- Body of a ride height sensor: carries rotor, stops lever, keeps board dry.
- Datum: rotor axis; z = 0 at the plug's middle plane; plug towards +y.
- Bracket: 2 mm fork, front face z -3, slot 23.4 wide, round end about the axis, tips y 20.3. Screw 2.9 x 9.5 at y -20.
- Plug: USCAR 150-S-003-1-B01. Three blades 1.5 x 0.8, pitch 4.5, tips y 31, legs down at y 11.
- Rotor: foot 12.78 x 3, end play 0.25; journal 10. Seal 10 x 14 x 3 from z 18.1.
- Inner lid 16.8 x 1 from z 0.8; board 1 thick, top z -2; back lid flush at z -8.5.
- Lever: skirt radius 15.4 down to z 8; lugs radius 8.7 to 11.7 down to z 18.5; the arm swings 60° to each side of -y.
- Spring: wire 1.5, inside radius 11.57 when tightest, leg at radius 13.2, 172° from +x.
- 100 N at radius 43, z 30, at either stop.
- -40 to +95 °C, IP67; 300,000 yearly.

One moulding does all this, in PBT-GF30: it takes up little water, so the bores hold their size, and lids of the same resin can be welded to it. It is moulded round the terminals.

The rotor runs on two short lands, one at its foot and one from z 15 to 18.1, with 0.22 mm of play. Between them the bore is relieved. The inner lid lands on a ledge at z 1.8, inside a groove for its weld, so melting does not change the end play.

Outside the nose, six ribs at 11.3 mm radius guide the spring. Two are 5 mm broad and rise to z 20.8, where they overlap the lever's lugs by 2.3 mm. Each takes about 215 N.

The neck is 23 mm wide with 2.3 mm grooves for the fork. Side pads and narrow crests on the lips take up the play; being narrow, the crests give way before they load the board's wall.

CAD program (CadQuery, mm):

```python
"""Housing."""

import cadquery as cq
from math import atan, degrees, radians, sqrt, tan

DRAFT, RIB_DRAFT = 1, 0.6
BEARING_PLAY, END_PLAY = 0.22, 0.25  # of the greased rotor, on the diameter and along the axis
FORK_PLAY = 0.4  # between cut steel and moulding, away from the crush pads
SHEET = 2
FORK_TIP = 20.3
SCREW_Y = -20
SCREW_D = 2.9
DRUM_R, DRUM_FLATS, SHOULDER_R, SHOULDER = 18.7, 35, 18.3, 9
WELL_R, FLOOR = 15.8, 2.2
NOSE_R, NOSE_TOP, PLINTH_R, PLINTH_TOP = 8.3, 21.1, 10.4, 6.9
GUIDE_R, GUIDE_T, GUIDE_TOP = 11.3, 1.6, 17  # six ribs guide the spring
SWING, STOP_T, STOP_TOP = 120, 5, 20.8  # two of them are broad and tall, and stop the lever's two lugs, also when it snaps back
JOURNAL_D, JOURNAL_Z, FOOT_D, FOOT_H = 10, 15, 13, 3
GLAND_D = 14
GLAND_H = 3
GLAND_LEAD = 0.2
GLAND_Z = NOSE_TOP - GLAND_H
PLATE_D, PLATE_Z, PLATE_T = 17, 0.8, 1  # 1 clear of the chip
WELD_W = 0.6
WELD_H = 0.4
WELD_R, FLASH_TRAP = 7.6, 0.3  # the plate's rib stands in a groove with room at both sides
NECK_R, NECK_END, BACK = 11.5, 19, -8.5  # the part that passes through the fork
BAY_WALL = 2
COVER_RIM = 1
COVER_T = 1.2
GATE_Y, GATE_ROOM = 6, 4  # the scar of the cover's gate stands in a notch of the rim
SEAT, GROOVE, LIP_OUT, LIP_FROM, LIP_TO = -3, SHEET + 0.3, 2.5, -3, 12  # the fork lies in a groove at each side
LIP_TOP, LIP_T = SEAT - GROOVE, 2
SEAT_OUT = 16.5  # the ribs that the fork lies on stop just short of the drum's rim
CRUSH, CRUSH_L, CRUSH_RAMP = 0.05, 2.5, 0.8  # ramped pads stand so far into the steel, and leave the housing no play
SIDE_PADS, LIP_PADS = ((1.5, 0), (17, CRUSH)), (0, 9)  # the pair at the fork's stiff root is size for size
CREST_L, CREST_RAMP, CREST_OUT = 0.2, 0.5, 1.2  # the lips' pads are narrow crests, which give way to the sheet and spare the bay's wall
SCREW_BOSS_D, SCREW_BOSS_H, PILOT_D = 6.8, 8.2, 2.3
WING_SPAN, WING_T, WING_TIP, WING_Y = 32, 2, -2.5, FORK_TIP + FORK_PLAY
MOUTH, SHROUD_W, SHROUD_H, SHROUD_WALL = 44.5, 22, 12, 1.3
SHROUD_FLOOR = 18.8
COLLAR_W, COLLAR_H, COLLAR_L, LEAD_IN = 24, 14, 8.5, 2.5
RAIL_X, RAIL_T, RAIL_L, RAIL_TOP = 7.5, 1.2, 16, 9.8
POLE_X, POLE_T, POLE_TOP = (-10.5, 11.5), 1, 7.5  # keys that let only the right plug in
PAD_W, PAD_L, PAD_TOP, LEDGE_W, LEDGE_L, LEDGE_TOP = 8, 11, 8, 2, 5.5, 7.6
LATCH_W, LATCH_RAMP, LATCH_L, LATCH_TOP = 2.2, 6.5, 7.5, 10.2
DIMPLE_D, DIMPLE_DEEP = 1.4, 0.2
BLADE_W, BLADE_T, BLADE_PITCH, BLADE_TIP = 1.5, 0.8, 4.5, 31
ANCHOR_W, ANCHOR_Y, ANCHOR_L, ANCHOR_HOLE = 3.2, 16, 3.6, 1.5
LEG_W, LEG_Y, LEG_R, LEG_END, POINT_L, POINT_W, POINT_T = 1.2, 11, 0.8, -4.6, 1, 0.8, 0.4
BOARD_TOP = -2
BOARD_T = 1
PEG_D, PEG_X, PEG_Y = 1.5, 6.5, 14.3
SOLDER_ROOM, SOLDER_H = 3.4, 0.6
CUP_FACE = 24
CUP_WALL = 2
CUP_ROOF = CUP_FACE - CUP_WALL
LUG_LOW = 18.5
REST = 270 - SWING / 2  # the arm's angle on the housing at its first stop
WIRE = 1.5
COIL_R = 13
COILS = 6
HOOK_R = 2.2
SPRING_HOLE = 1.8
SPRING_AT = -19
SLEEVE_H = 3
COIL_LOW, COIL_HIGH = FLOOR + HOOK_R, CUP_ROOF - SLEEVE_H - HOOK_R
COIL_PITCH = (COIL_HIGH - COIL_LOW) / COILS
HOOK_TURN = degrees(atan(HOOK_R / COIL_R))
HOOK_RADIUS = sqrt(COIL_R**2 + HOOK_R**2)
PERCH_TURNS, PERCH_L = (45, 150, 255), 3  # three pads seat each end coil, so far from its leg
PERCHES = [(turn, HOOK_R + COIL_PITCH * turn / 360 - WIRE / 2 - 0.05) for turn in PERCH_TURNS]


def rounded_outline(corners):
    """A face through corners (u, v, radius)."""
    points = [c[:2] for c in corners]
    outline = cq.Sketch().polygon([*points, points[0]])
    for u, v, r in corners:
        if r:
            outline = outline.vertices(cq.selectors.NearestToPointSelector((u, v, 0))).fillet(r).reset()
    return outline


def turned(corners):
    """A solid of revolution about Z, from corners (radius, height, rounding)."""
    return cq.Workplane("XZ").placeSketch(rounded_outline(corners)).revolve(360, (0, 0, 0), (0, 1, 0))


def terminal_outline(leg_end):
    """A terminal in the flat, from the end of its leg to the tip of its blade."""
    low, high = ANCHOR_Y - ANCHOR_L / 2, ANCHOR_Y + ANCHOR_L / 2
    side = [(POINT_W / 2, leg_end), (LEG_W / 2, leg_end + POINT_L), (LEG_W / 2, low), (ANCHOR_W / 2, low), (ANCHOR_W / 2, high),
            (BLADE_W / 2, high), (BLADE_W / 2, BLADE_TIP - POINT_L), (POINT_W / 2, BLADE_TIP)]
    return side + [(-x, y) for x, y in reversed(side)]


def make_terminal():
    t = BLADE_T / 2
    profile = rounded_outline([(BLADE_TIP, POINT_T / 2, 0), (BLADE_TIP - POINT_L, t, 0), (LEG_Y - t, t, LEG_R + BLADE_T), (LEG_Y - t, LEG_END, 0),
                               (LEG_Y + t, LEG_END, 0), (LEG_Y + t, -t, LEG_R), (BLADE_TIP - POINT_L, -t, 0), (BLADE_TIP, -POINT_T / 2, 0)])
    flat = (
        cq.Workplane("XY")
        .polyline(terminal_outline(0)).close()
        .moveTo(0, ANCHOR_Y).circle(ANCHOR_HOLE / 2)
        .extrude(-LEG_END, both=True)
    )
    return (
        cq.Workplane("YZ").placeSketch(profile).extrude(ANCHOR_W, both=True)
        .intersect(flat)
        .faces("<Z").edges("|Y").chamfer((LEG_W - POINT_W) / 2)
    )


TERMINAL_PLACES = [(k * BLADE_PITCH, 0, 0) for k in (-1, 0, 1)]


def neck_outline(z, inset):
    """The housing's back part at height z, drawn in by inset."""
    r, end, corner = NECK_R - inset, NECK_END - inset, 4 - inset
    return (
        cq.Workplane("XY", origin=(0, 0, z))
        .moveTo(r, 0)
        .lineTo(r, end - corner)
        .tangentArcPoint((-corner, corner))
        .lineTo(corner - r, end)
        .tangentArcPoint((-corner, -corner))
        .lineTo(-r, 0)
        .threePointArc((0, -r), (r, 0))
        .close()
    )


def across_shroud(y):
    return cq.Workplane("XZ", origin=(0, y, 0))


def journal_r(z):
    """The rotor's radius at that height; its bore has the same draft."""
    return JOURNAL_D / 2 + (GLAND_Z - z) * tan(radians(RIB_DRAFT))


def crush_pad(y, low, high, long=CRUSH_L, ramp=CRUSH_RAMP):
    """Corners (along the fork, height) of a pad with a ramp at each end."""
    top, base = long / 2, long / 2 + ramp
    return [(y - base, low), (y + base, low), (y + top, high), (y - top, high)]


def housing_body():
    """The housing before the terminals take their room."""
    slope, ledge = tan(radians(DRAFT)), PLATE_Z + PLATE_T
    chamber, trap = ledge + FOOT_H + END_PLAY, WELD_R - WELD_W / 2 - FLASH_TRAP

    # Drum
    housing = turned([(0, 0, 0), (DRUM_R, 0, 0), (SHOULDER_R, SHOULDER, 0.4), (0, SHOULDER, 0)])
    housing = housing.intersect(cq.Workplane("XY").rect(DRUM_FLATS, 3 * DRUM_R).extrude(SHOULDER + 1, taper=DRAFT))

    # Shroud, with its collar, plug rails, keys and latch
    housing = housing.union(across_shroud(MOUTH).slot2D(SHROUD_W, SHROUD_H).extrude(MOUTH - NECK_R))
    housing = housing.union(across_shroud(MOUTH).slot2D(COLLAR_W, COLLAR_H).extrude(COLLAR_L))
    ribs = [((-RAIL_X, RAIL_X), RAIL_T, RAIL_L, RAIL_TOP), (POLE_X, POLE_T, COLLAR_L, POLE_TOP),
            ((LEDGE_W / 2 - RAIL_X, RAIL_X - LEDGE_W / 2), LEDGE_W, LEDGE_L, LEDGE_TOP), ((0,), PAD_W, PAD_L, PAD_TOP)]
    for places, wide, long, top in ribs:
        housing = housing.union(
            cq.Workplane("XY")
            .pushPoints([(x, MOUTH - long / 2) for x in places])
            .rect(wide, long)
            .extrude(top, taper=RIB_DRAFT)
        )
    housing = housing.union(
        cq.Workplane("YZ")
        .polyline([(MOUTH - 0.2, PAD_TOP), (MOUTH - LATCH_RAMP, LATCH_TOP), (MOUTH - LATCH_L, LATCH_TOP), (MOUTH - LATCH_L, PAD_TOP)])
        .close()
        .extrude(LATCH_W / 2, both=True)
    )
    housing = housing.cut(
        cq.Workplane("XY", origin=(0, 0, PAD_TOP))
        .pushPoints([(side * PAD_W / 3, MOUTH - LATCH_L / 2) for side in (-1, 1)])
        .circle(DIMPLE_D / 2)
        .extrude(-DIMPLE_DEEP)
    )

    # Wings just beyond the fork's tips
    housing = housing.union(
        across_shroud(WING_Y)
        .polyline([(NECK_R, 0), (WING_SPAN / 2, WING_TIP), (WING_SPAN / 2, LIP_TOP),
                   (-WING_SPAN / 2, LIP_TOP), (-WING_SPAN / 2, WING_TIP), (-NECK_R, 0)])
        .close()
        .extrude(-WING_T)
    )

    # Neck, ribs, lips and pads that take the fork between them, and the screw's boss
    housing = housing.union(neck_outline(0, 0).extrude(BACK))
    housing = housing.union(cq.Workplane("XY").center(0, WING_Y / 2).rect(2 * NECK_R, WING_Y).extrude(LIP_TOP))
    housing = housing.union(
        cq.Workplane("XY")
        .pushPoints([(0, y) for y in (LIP_FROM + 1, (LIP_FROM + LIP_TO) / 2, LIP_TO - 1)])
        .rect(2 * SEAT_OUT, GUIDE_T)
        .extrude(SEAT)
        .intersect(cq.Workplane("XY").circle(SHOULDER_R).extrude(SEAT))
    )
    housing = housing.union(
        cq.Workplane("XY", origin=(0, (LIP_FROM + LIP_TO) / 2, LIP_TOP))
        .rect(2 * (NECK_R + LIP_OUT), LIP_TO - LIP_FROM)
        .extrude(-LIP_T)
        .edges("|Z").fillet(1.5)
    )
    for y, crush in SIDE_PADS:
        pad = crush_pad(y, NECK_R - 0.1, NECK_R + FORK_PLAY / 2 + crush)
        for side in (-1, 1):
            housing = housing.union(
                cq.Workplane("XY").polyline([(side * x, along) for along, x in pad]).close().extrude(LIP_TOP)
            )
    for y in LIP_PADS:
        housing = housing.union(
            cq.Workplane("YZ")
            .polyline(crush_pad(y, LIP_TOP, SEAT - SHEET + CRUSH, CREST_L, CREST_RAMP))
            .close()
            .extrude(NECK_R + CREST_OUT, both=True)
        )
    boss = cq.Workplane("XY", origin=(0, SCREW_Y, 0))
    housing = housing.union(boss.circle(SCREW_BOSS_D / 2).extrude(SEAT))
    housing = housing.union(
        cq.Workplane("XY", origin=(0, SCREW_Y, 0)).circle(SCREW_BOSS_D / 2).extrude(SEAT + SCREW_BOSS_H, taper=DRAFT)
    )
    housing = (
        housing
        .copyWorkplane(cq.Workplane(cq.Plane((0, SCREW_Y, SEAT), (1, 0, 0), (0, 0, -1))))
        .cskHole(PILOT_D, SCREW_D, 82, SCREW_BOSS_H)
    )

    # Well for the spring, nose, guide ribs and stops
    housing = housing.cut(
        turned([(0, FLOOR, 0), (WELL_R - (SHOULDER - FLOOR) * slope, FLOOR, 0.8), (WELL_R, SHOULDER, 0), (0, SHOULDER, 0)])
    )
    housing = housing.union(
        turned([(0, FLOOR, 0), (PLINTH_R, FLOOR, 0), (PLINTH_R - 0.2, PLINTH_TOP - 1.5, 1), (NOSE_R + 0.3, PLINTH_TOP + 1, 2),
                (NOSE_R, NOSE_TOP, 0), (0, NOSE_TOP, 0)])
    )
    for angle, thick, top in ((0, STOP_T, STOP_TOP), (60, GUIDE_T, GUIDE_TOP), (120, GUIDE_T, GUIDE_TOP)):
        half = thick / 2 + (LUG_LOW - FLOOR) * tan(radians(RIB_DRAFT))
        reach = sqrt(GUIDE_R**2 - half**2)
        housing = housing.union(
            cq.Workplane("XY", origin=(0, 0, FLOOR))
            .moveTo(reach, -half)
            .threePointArc((GUIDE_R, 0), (reach, half))
            .lineTo(-reach, half)
            .threePointArc((-GUIDE_R, 0), (-reach, -half))
            .close()
            .extrude(top - FLOOR, taper=RIB_DRAFT)
            .rotate((0, 0, 0), (0, 0, 1), angle)
        )
    housing = housing.cut(
        cq.Workplane("XY")
        .transformed(rotate=(0, 0, REST + SPRING_AT - 2 * HOOK_TURN))
        .center(HOOK_RADIUS, 0)
        .circle(SPRING_HOLE / 2)
        .extrude(FLOOR)
    )
    for turn, high in PERCHES:
        housing = housing.union(
            cq.Workplane("XY", origin=(0, 0, FLOOR))
            .transformed(rotate=(0, 0, REST + SPRING_AT - HOOK_TURN + turn))
            .center(COIL_R, 0)
            .rect(PERCH_L, GUIDE_T)
            .extrude(high)
        )

    # Bore: the closing plate's weld groove and, inside it, its stop ledge; two bearing lands; the seal's seat
    housing = housing.cut(
        cq.Workplane("XZ")
        .polyline([(0, BOARD_TOP), (PLATE_D / 2 + 0.2, BOARD_TOP), (PLATE_D / 2, PLATE_Z), (PLATE_D / 2, ledge + WELD_H), (trap, ledge + WELD_H), (trap, ledge),
                   (FOOT_D / 2, ledge), (FOOT_D / 2, chamber), (JOURNAL_D / 2 + 0.5, chamber), (JOURNAL_D / 2 + 0.3, JOURNAL_Z - 0.5),
                   *[(journal_r(z) + BEARING_PLAY / 2, z) for z in (JOURNAL_Z, GLAND_Z)], (GLAND_D / 2, GLAND_Z), (GLAND_D / 2, NOSE_TOP - 3 * GLAND_LEAD),
                   (GLAND_D / 2 + GLAND_LEAD, NOSE_TOP), (0, NOSE_TOP)])
        .close()
        .revolve(360, (0, 0, 0), (0, 1, 0))
    )

    # Bay for the board, with its pegs, room for the solder round the legs and the cover's rebate
    housing = housing.cut(neck_outline(BACK, BAY_WALL - 0.1).extrude(BOARD_TOP - BACK, taper=DRAFT))
    housing = housing.cut(neck_outline(BACK, COVER_RIM).extrude(COVER_T + WELD_H))
    housing = housing.cut(
        cq.Workplane("XY", origin=(NECK_R, GATE_Y, BACK)).box(2 * BAY_WALL, GATE_ROOM, COVER_T, centered=(True, True, False))
    )
    housing = housing.cut(
        cq.Workplane("XY", origin=(0, 0, BOARD_TOP))
        .box(2 * BLADE_PITCH + SOLDER_ROOM, LEG_Y + SOLDER_ROOM / 2, SOLDER_H, centered=(True, False, False))
        .edges("|Z").fillet(1)
    )
    housing = housing.union(
        cq.Workplane("XY", origin=(0, 0, BOARD_TOP - 2 * BOARD_T))
        .pushPoints([(PEG_X, PEG_Y), (-PEG_X, PEG_Y)])
        .circle(PEG_D / 2)
        .extrude(2 * BOARD_T)
    )
    return housing.cut(plug_room())


def plug_room():
    """The shroud's hollow, with a lead-in for the plug's seal."""
    sections = [
        across_shroud(y).slot2D(SHROUD_W - 2 * wall, SHROUD_H - 2 * wall).val()
        for y, wall in ((SHROUD_FLOOR, SHROUD_WALL + 0.2), (MOUTH - LEAD_IN, SHROUD_WALL - 0.1), (MOUTH, 0.1))
    ]
    return cq.Workplane(obj=cq.Solid.makeLoft(sections, True))


housing = housing_body()
terminal = make_terminal()
for place in TERMINAL_PLACES:
    housing = housing.cut(terminal.translate(place))

result = housing
```
